This is the bottom plate of an indoor fogging robot. Running gear and battery stand on it. In mm: x across, y rearward from the axle's middle, z from the floor.
- Casters below, top at z 68: front (±95, −168), rear (±132, 162) turned 45°. Plates 47 square, M5 on a 35 square.
- M6 posts above: (±114, ±45) and (±160, ±115).
- Battery cage, M4: (±84.2, ±80), (0, −147.2). The battery leaves rearward; its door, 144 wide, is screwed from below at (±45, 168).
- Tyres 170 × 45 at x ±160. Motors leave downward, after clamps 44 long at x 98 to 130.
- Skirts outside: 400 × 440, corners cut 75, 1.21 thick, from z 98. M4 at z 112: sides y ±110, rear x ±90.
- Three M16 floor sensors, front and front corners, looking 35° down.
- Drain hose, 14 hole at (133, 112); bumper lead through the front at x 95, z 112.5.
- Casters carry 300 N together. Disinfectant drips. 200 a year.

One plate has to tie casters, posts, battery and skirts together, so I fold it from 2.66 mm steel: laser cut, bent, tapped and powder coated with the threads plugged.

The flat lies at z 68. Its rim takes two bends a side: a flare up to z 98, then an upright flange to z 124 that lies against the skirts and takes their M4 screws. The flare runs about 21 mm outward over 30 mm of height, so a sensor set square in it looks 35° down with no bracket.

The rear corners differ. A caster plate turned 45° reaches 231 mm from the middle, and the normal flare would start at 222 mm. There the fold line moves out to 238 mm and the flare is steeper.

Wheel openings leave 7 mm before and behind the tyre. A narrower bay, 52 mm long, lets the axle clamp through. The rear rim has a 146 mm gap for the battery. Cut edges are broken 0.3 mm for the fitters' hands.

The part in CadQuery (millimetres):

```python
"""Chassis pan. Carries casters, guide posts and battery; its rim flares out to the skirts, and is open at the rear for the battery."""

import math
import cadquery as cq

WIDTH, DEPTH, FACET = 400, 440, 75
SKIN = 1.21
PLATE, PLATE_R = 2.66, 2.66  # 12 gauge steel
SEAM = 0.6
EDGE_BREAK = 0.3  # on the cut edges that a hand can meet
FRONT, FRONT_RIGHT, RIGHT, REAR_RIGHT, REAR, REAR_LEFT, LEFT, FRONT_LEFT = range(8)
SKIRT_Z = 98
BUMPER_Z = 100
BUMPER_H = 25
SONAR_D = 16
WHEEL_D = 170
CASTER_X = 95
CASTER_Y = 168
CASTER_H = 68
CASTER_HOLES = 35
REAR_CASTER = (132, 162)  # out under the rear facet, with its plate along it
PAN_INSET = 22
PAN_RIM = 124
PAN_CASTER_INSET, WHEEL_WELL_X = 6, 127  # the pan's rear facets stand steeper, for the casters
CARRIER_X = 114
CLAMP_L = 44
GUIDE_PITCH = 90
DECK_POSTS = (320, 230)
BATTERY = (140, 270, 105)
BATTERY_PLAY = 2
STRAP_FOOT = 22
STRAP_Y = 80
HATCH_W = 144
HATCH_SCREWS = (90, 168)
HOSE_HOLE = 14
LOW_Z = 112
SKIRT_SCREW_Z = 274
FRONT_SKIRT_SCREWS = [(wall, way * u, z) for wall, way in ((RIGHT, -1), (LEFT, 1)) for u, z in ((110, LOW_Z), (110, SKIRT_SCREW_Z), (16, SKIRT_SCREW_Z))]
REAR_SKIRT_SCREWS = [(wall, -u, z) for wall, u, z in FRONT_SKIRT_SCREWS] + [(REAR, u, LOW_Z) for u in (-90, 90)]
DRIP_DRAIN = (133, 112)
CLEAR = {3: 3.4, 4: 4.5, 5: 5.5, 6: 6.6}  # ISO 273 clearance holes


def tan(degrees):
    return math.tan(math.radians(degrees))


def plan(inset):
    """The eight corners of the skirts' outside, drawn in by inset; wall k runs from corner k to corner k + 1."""
    w, d, c = WIDTH / 2 - inset, DEPTH / 2 - inset, FACET - inset * (2 - math.sqrt(2))
    return [(c - w, -d), (w - c, -d), (w, c - d), (w, d - c), (w - c, d), (c - w, d), (-w, d - c), (-w, c - d)]


def on_wall(wall, along, z, inset=0.0):
    """A place on a wall, with x along it, y up and z outward."""
    a, b = (cq.Vector(*plan(inset)[k % 8], z) for k in (wall, wall + 1))
    way = (b - a).normalized()
    return cq.Location(cq.Plane((a + b) * 0.5 + way * along, xDir=way, normal=way.cross(cq.Vector(0, 0, 1))))


def grid(across, along, x=0.0, y=0.0):
    """The corners of a rectangle."""
    return [(x + i * across / 2, y + j * along / 2) for i in (-1, 1) for j in (-1, 1)]


def pair(pitch, x=0.0, y=0.0):
    return [(x - pitch / 2, y), (x + pitch / 2, y)]


def level(points, z):
    return [cq.Location((x, y, z)) for x, y in points]


def spots(place, points, z=0.0):
    return [place * cq.Location((x, y, z)) for x, y in points]


PAN_FLARE = math.degrees(math.atan2(PAN_INSET - SKIN, SKIRT_Z - CASTER_H))
AT_CLIFFS = [
    on_wall(wall, 0, (CASTER_H + SKIRT_Z) / 2, (PAN_INSET + SKIN) / 2) * cq.Location((0, 0, 0), (1, 0, 0), PAN_FLARE)
    for wall in (FRONT_LEFT, FRONT, FRONT_RIGHT)
]
AT_BUMPER_LEAD = on_wall(FRONT, CASTER_X, BUMPER_Z + BUMPER_H / 2)
CASTERS, GUIDES = [(side * x, y) for side in (-1, 1) for x, y in ((CASTER_X, -CASTER_Y), REAR_CASTER)], grid(2 * CARRIER_X, GUIDE_PITCH)
AT_CASTER_PLATES = [cq.Location((x, y, CASTER_H), (0, 0, 1), 45 if y > 0 else 0) for x, y in CASTERS]
CASTER_SCREWS = [spot.toTuple()[0][:2] for plate in AT_CASTER_PLATES for spot in spots(plate, grid(CASTER_HOLES, CASTER_HOLES))]
CAGE_SCREWS = grid(BATTERY[0] + 2 * (SKIN + BATTERY_PLAY) + STRAP_FOOT, 2 * STRAP_Y) + [(0, -(BATTERY[1] + STRAP_FOOT) / 2 - SKIN)]
HATCH_HOLES = pair(HATCH_SCREWS[0], 0, HATCH_SCREWS[1])


def holes(places, d, reach=8.0):
    """Holes through the sheet or wall at each place."""
    drill = cq.Workplane("XY").cylinder(2 * reach, d / 2).val()
    return cq.Compound.makeCompound([drill.moved(place) for place in places])


def folded(panels, outward, t, r, edge_break):
    """Sheet metal. Panels are corner points on the show face; the first faces outward, and each later one starts with
    the edge on which it hangs. That edge becomes a bend of inside radius r; other shared edges become corner seams.
    With edge_break, the whole outline is chamfered on both faces."""
    loops = [[cq.Vector(*p) for p in panel] for panel in panels]

    def sides(loop):
        return list(zip(loop, loop[1:] + loop[:1]))

    def normal(loop):
        return sum((a.cross(b) for a, b in sides(loop)), cq.Vector()).normalized()

    def find(a, b, count):
        for i in range(count):
            for j, (p, q) in enumerate(sides(loops[i])):
                if (p - a).Length + (q - b).Length < 1e-4:
                    return i, j
        return None

    if normal(loops[0]).dot(cq.Vector(*outward)) < 0:
        loops[0].reverse()
    for k, loop in enumerate(loops[1:], 1):
        if not find(loop[1], loop[0], k):
            loops[k] = [loop[1], loop[0], *loop[:1:-1]]
    normals, flats, bends = [normal(loop) for loop in loops], [], []
    for k, loop in enumerate(loops):
        backs, ways = [], [(b - a).normalized() for a, b in sides(loop)]
        for j, (a, b) in enumerate(sides(loop)):
            i, edge = find(b, a, len(loops)) or (k, j)
            angle = math.degrees(normals[k].getAngle(normals[i]))
            convex = normals[k].cross(normals[i]).dot(b - a) > 0
            hangs = j == 0 and i < k
            if i == k:
                backs.append(0)
            elif hangs or (edge == 0 and k < i):
                backs.append((r + t * convex) * tan(angle / 2))
            else:
                backs.append(t * tan(angle / 2) + SEAM / 3)
            if hangs:
                bends.append((k, i, edge, angle, convex))
        flats.append([
            p + (ways[j] * backs[j - 1] - ways[j - 1] * backs[j]) * (1 / ways[j - 1].cross(ways[j]).dot(normals[k]))
            for j, p in enumerate(loop)
        ])

    solids = []
    bent = {side for k, i, edge, *_ in bends for side in ((k, 0), (i, edge))}
    for k, (flat, n) in enumerate(zip(flats, normals)):
        sheet = cq.Solid.extrudeLinear(cq.Wire.makePolygon(flat, close=True), [], n * -t)
        free = [(a + b) * 0.5 - n * depth for j, (a, b) in enumerate(sides(flat)) if (k, j) not in bent for depth in (0, t)]
        edges = [e for e in sheet.Edges() if any((e.Center() - p).Length < 1e-4 for p in free)]
        solids.append(sheet.chamfer(edge_break, None, edges))

    for k, i, edge, angle, convex in bends:
        (a, b), (c, d), n = sides(flats[k])[0], sides(flats[i])[edge], normals[k]
        way = (b - a).normalized()
        a, b = a + way * max(0, (d - a).dot(way)), b + way * min(0, (c - b).dot(way))
        start, turn = (a - n * (r + t), way) if convex else (a + n * r, way * -1)
        inner_a, inner_b = a - n * t, b - n * t
        u, v = way * edge_break, n * edge_break
        section = cq.Wire.makePolygon(
            [a + u, b - u, b - v, inner_b + v, inner_b - u, inner_a + u, inner_a + v, a - v], close=True
        )
        solids.append(cq.Solid.revolve(cq.Face.makeFromWires(section), angle, start, start + turn))
    return cq.Workplane(obj=solids[0].fuse(*solids[1:]).clean())


def upright(a, b, z0, z1):
    """A panel that hangs on its edge a to b at z0 and runs to z1."""
    return [(*a, z0), (*b, z0), (*b, z1), (*a, z1)]


def skin_holes(screws, d, inset=0.0):
    return holes([on_wall(*screw, inset) for screw in screws], d, 5)


low, high, out_by = plan(PAN_INSET), plan(SKIN), (PAN_INSET - PAN_CASTER_INSET) * math.sqrt(2)
for k, (u, v) in enumerate(((0, 1), (1, 0), (-1, 0), (0, 1)), REAR_RIGHT):
    low[k] = (low[k][0] + u * out_by, low[k][1] + v * out_by)
well_x, well_y, bay_x, bay_y = WHEEL_WELL_X, WHEEL_D / 2 + 7, CARRIER_X - 22, CLAMP_L / 2 + 4
well = [(low[2][0], -well_y), (well_x, -well_y), (well_x, -bay_y), (bay_x, -bay_y), (bay_x, bay_y), (well_x, bay_y), (well_x, well_y), (low[2][0], well_y)]
gap_x, rear = HATCH_W / 2 + 1, low[REAR][1]
gap = [(gap_x, rear), (gap_x, rear - 6), (-gap_x, rear - 6), (-gap_x, rear)]
panels = [[(*p, CASTER_H) for p in (*low[:3], *well, *low[3:5], *gap, *low[5:7], *[(-x, -y) for x, y in well], low[7])]]
rims = [(low[k], low[(k + 1) % 8], high[k], high[(k + 1) % 8]) for k in range(8) if k not in (RIGHT, REAR, LEFT)]
rims += [(low[k], (side * gap_x, rear), high[k], (side * gap_x, high[k][1])) for k, side in ((4, 1), (5, -1))]
rims += [(low[k], (low[k][0], math.copysign(well_y, low[k][1])), high[k], (high[k][0], math.copysign(well_y, low[k][1]))) for k in (2, 3, 6, 7)]
for a, b, c, d in rims:
    panels += [[(*a, CASTER_H), (*b, CASTER_H), (*d, SKIRT_Z), (*c, SKIRT_Z)], upright(c, d, SKIRT_Z, PAN_RIM)]

result = (
    folded(panels, (0, 0, -1), PLATE, PLATE_R, EDGE_BREAK)
    .cut(holes(level(GUIDES + grid(*DECK_POSTS), CASTER_H), CLEAR[6], 4))
    .cut(holes(level(CASTER_SCREWS, CASTER_H), CLEAR[5], 4))
    .cut(holes(level(CAGE_SCREWS, CASTER_H), 4))
    .cut(holes(level(HATCH_HOLES, CASTER_H), CLEAR[4]))
    .cut(holes(AT_CLIFFS, SONAR_D + 0.3, 4))
    .cut(holes(level([DRIP_DRAIN], CASTER_H), HOSE_HOLE, 4))
    .cut(holes([AT_BUMPER_LEAD], 10))
    .cut(skin_holes([s for s in FRONT_SKIRT_SCREWS + REAR_SKIRT_SCREWS if s[2] == LOW_Z], 4))
)
```
